The fixed contact of a small knife switch is yours. It joins a cell's spring to the switch blade, at up to 2.2 A, and makes it click.

Measure from its eyelet, a 2.5 mm tube through a plastic wall. Your seat stands 0.25 mm proud of the blade's own seat at its pivot, and 0.35 mm proud of the wall against which your tongue presses the blade. The blade, 0.5 x 5.8 mm, pivots 15.2 mm to the right, comes down from above and stops 8.6 degrees above level. A notch in it leaves 3.6 mm free round your eyelet. It has a slot, 1.7 x 1.2 mm, that comes to rest 5.2 mm left and 1.6 mm up.

The cell's spring, 6.4 mm across, sits on your part and must not sink into the blade's path. The tray's side wall and floor are 7.3 mm away. The rib on which the blade stops is nearer: it begins 6.6 mm to the left, and reaches from the floor to 0.4 mm above the eyelet's middle. Aim for at least 1.5 N on the shut blade. 50,000 a year.

One piece has to be terminal, spring and catch, so I stamp it from 0.3 mm spring steel, nickel plated for contact.

The eye is 6.4 mm across, so it carries the spring's whole first turn. From there an arm drops to 6.2 mm below the eyelet, passes under the blade and turns up as a 2.6 mm wide tongue on the blade's far face. The detour gives the tongue length to flex and keeps the blade's way in from above free.

The seat is 0.35 mm proud of the wall and the blade 0.5 mm thick, so the blade's face pushes the tongue back by 0.15 mm. A dimple, 1.4 mm across at its root, rests on the edges of the 1.2 mm wide slot and adds 0.1 mm. At an estimated 8 N/mm these 0.25 mm press with 2 N, to be tested. The dimple is 0.35 mm high, rides over the blade and drops into its slot, which is the click. The tongue's top flares out by 30 degrees to let the blade in.

The model, in CadQuery:

```python
"""Switch contact. The blade wedges between its tongue and the front wall, and the dimple clicks into the blade's slot.

The eyelet's axis is x = y = 0. x points up, y to the left and z away from the wall; z = 0 lies on the seat.
"""

import cadquery as cq

BLADE_T = 0.5
BEND_R = 4 * BLADE_T
CONTACT_T, CONTACT_ARM, CONTACT_DROP, CONTACT_REACH = 0.3, 2.6, 6.2, 6.5
CONTACT_EYE = 6.4  # eye and seat carry the spring's whole first turn, so that a cell can't press it into the blade's way
TONGUE_H, FLARE_L, FLARE_ANGLE = 3.2, 1, 30
DIMPLE_D, DIMPLE_H, DIMPLE_R = 0.7, 0.35, 0.15  # it rides over the blade with 4 N, and presses in its slot with 2 N
DIMPLE_AT = (1.6, CONTACT_REACH - CONTACT_ARM / 2)
EYELET_HOLE = 2.6


def bent_end(thickness, width, length, angle, at):
    """A bend that starts at that point and turns up from the plane z = 0, with the leg beyond it."""
    x, y = at
    high = thickness + BEND_R
    bend = (
        cq.Workplane("YZ", origin=(x, y, 0))
        .moveTo(0, thickness / 2)
        .rect(width, thickness)
        .revolve(angle, (0, high), (-1, high))
    )
    leg = (
        cq.Workplane("XY", origin=(x, y, 0))
        .box(length, width, thickness, centered=(False, True, False))
        .edges("|Z and >X")
        .fillet(min(width / 2 - 0.2, length - 0.6))
        .rotate((x, y, high), (x, y - 1, high), angle)
    )
    return bend.union(leg)


def contact_corners():
    """From the flare down the tongue, along the arm that passes under the blade, round the eye and back."""
    low, high, eye, near = -CONTACT_DROP, CONTACT_ARM - CONTACT_DROP, CONTACT_EYE / 2, CONTACT_REACH - CONTACT_ARM
    return [(TONGUE_H, CONTACT_REACH), (low, CONTACT_REACH, 1.5), (low, -eye, 3), (eye, -eye, eye - 0.1), (eye, eye, eye - 0.1),
            (high, eye, CONTACT_T), (high, near, CONTACT_T), (TONGUE_H, near)]


def dimple(z):
    """A cone with 45 degree flanks that hangs from that height."""
    cone = cq.Solid.makeCone(DIMPLE_D / 2, DIMPLE_D / 2 + DIMPLE_H, DIMPLE_H, cq.Vector(*DIMPLE_AT, z - DIMPLE_H))
    return cq.Workplane(obj=cone).faces("<Z").edges().fillet(DIMPLE_R)


contact = cq.Workplane("XY").polyline([corner[:2] for corner in contact_corners()]).close().extrude(CONTACT_T)
for x, y, *radius in contact_corners():
    if radius:
        corner = cq.selectors.NearestToPointSelector((x, y, CONTACT_T / 2))
        contact = contact.edges("|Z").edges(corner).fillet(radius[0])

eyelet_hole = cq.Workplane("XY").circle(EYELET_HOLE / 2).extrude(CONTACT_T)
flare = bent_end(CONTACT_T, CONTACT_ARM, FLARE_L, FLARE_ANGLE, (TONGUE_H, CONTACT_REACH - CONTACT_ARM / 2))

result = contact.cut(eyelet_hole).union(dimple(0)).cut(dimple(CONTACT_T)).union(flare)
```
